- Floor of a 45 °C oven round a pressure sensor. It spreads heat evenly, holds the temperature probe and joins sensor, oven shell and casing.
- Datum: the face on which the sensor's flange sits.
- Flange: 48 mm across, with a 32 mm hub 4 mm deep below it and four M3 threads on a 41 mm circle, 45° from the side screws. The M3x8 screws enter from below.
- A nut 31.2 mm across corners must pass through.
- Shell: aluminium, 60 mm outside, with a foot 59.1 mm across and 4 mm high standing on the datum.
- Casing: two opposed M3 side screws, 4 mm below the datum, reach in to 25 mm radius. Each passes a ceramic spacer 6 mm across and 6 mm long, whose outer end is at 35.5 mm radius.
- Probe: 2.4 x 10 mm, to be surrounded by metal.
- Insulation below must lie flat. Round the rim it is 3 mm thick, with a gap that runs to 16° from one side screw; the probe's leads come out there.
- Load: the shell is pushed with 162 N, 49 mm up: 7.9 N·m.
- 4,000 yearly.

Even heat comes first, so the base is 6061 aluminium, turned in one piece 65 mm across.

- **Bore:** 32.1 mm. It centres the flange's hub and passes the nut with about 0.45 mm to spare all round.
- **Floor:** 8 mm thick. The side screws' threads run through its middle with 2.5 mm of metal above and below.
- **Socket:** 59 mm across and 4 mm deep in a 3 mm lip. It grips the shell's foot by 0.1 mm, which carries heat without screws. Whether it holds 7.9 N·m is to be tested.
- **Spacer seats:** 6.2 mm across and 3 mm deep, so half of each spacer is sunk and 3 mm stays free for insulation. The thread behind is 7 mm long; the screw uses 4.5 mm.
- **Probe well:** 2.5 mm across and 10 mm deep, level with the side screws. The probe lies wholly in metal and reads the base, not the air outside.
- **Flange screws:** their heads sink 3 mm, flush with the underside.

The part in CadQuery (millimetres):

```python
"""Oven base. Its bore lets the nut pass. Four screws draw the mount flange down on its floor; the thermistor lies deep in its rim.
z = 0 is the underside; the datum, the floor on which the flange sits, is at z = 8."""

from math import cos, pi, radians, sin
import cadquery as cq

SLIP = 0.1
HOUSING_Z = 65
BOSS_Z = 13
BOSS_IN = 35.5
BASE_Z, BASE_D, BASE_T, LIP_H = 74, 65, 8, 4
MOUNT_HUB_D = 32
MOUNT_R, MOUNT_SCREWS, MOUNT_SINK = 20.5, 4, 3
SPACER_SEAT = 6.2
SPACER_L = 6
BASE_TAP = 7
BASE_DRILL = 9
PROBE_ANGLE = 13
PROBE_WELL = 2.5
PROBE_DEPTH = 10
FOOT_D = 59
SPACER_SINK = BASE_D / 2 - BOSS_IN + SPACER_L
SIDE_Z = HOUSING_Z + BOSS_Z
MOUNTS = [(MOUNT_R * cos(a), MOUNT_R * sin(a)) for a in (pi * (2 * i + 1) / MOUNT_SCREWS for i in range(MOUNT_SCREWS))]


def radial(angle, radius, z):
    """A place on a round wall, its z axis pointing outward."""
    c, s = cos(radians(angle)), sin(radians(angle))
    return cq.Workplane(cq.Plane(origin=(radius * c, radius * s, z), xDir=(0, 0, -1), normal=(c, s, 0)))


base = (
    cq.Workplane("XY")
    .circle(BASE_D / 2)
    .extrude(BASE_T + LIP_H)
    .faces(">Z")
    .workplane()
    .cboreHole(MOUNT_HUB_D + SLIP, FOOT_D, LIP_H)
)

for a in (0, 180):
    side = radial(a, BASE_D / 2, SIDE_Z - BASE_Z)
    base = (
        base.copyWorkplane(side)
        .pushPoints([(0, 0)])
        .cboreHole(3, SPACER_SEAT, SPACER_SINK, SPACER_SINK + BASE_TAP)
        .pushPoints([(0, 0)])
        .hole(2.5, SPACER_SINK + BASE_DRILL)
    )

base = (
    base.copyWorkplane(radial(PROBE_ANGLE, BASE_D / 2, SIDE_Z - BASE_Z))
    .pushPoints([(0, 0)])
    .hole(PROBE_WELL, PROBE_DEPTH)
)

base = (
    base.copyWorkplane(cq.Workplane(cq.Plane(origin=(0, 0, 0), xDir=(1, 0, 0), normal=(0, 0, -1))))
    .pushPoints(MOUNTS)
    .cboreHole(3.4, 6, MOUNT_SINK)
)

result = base
```
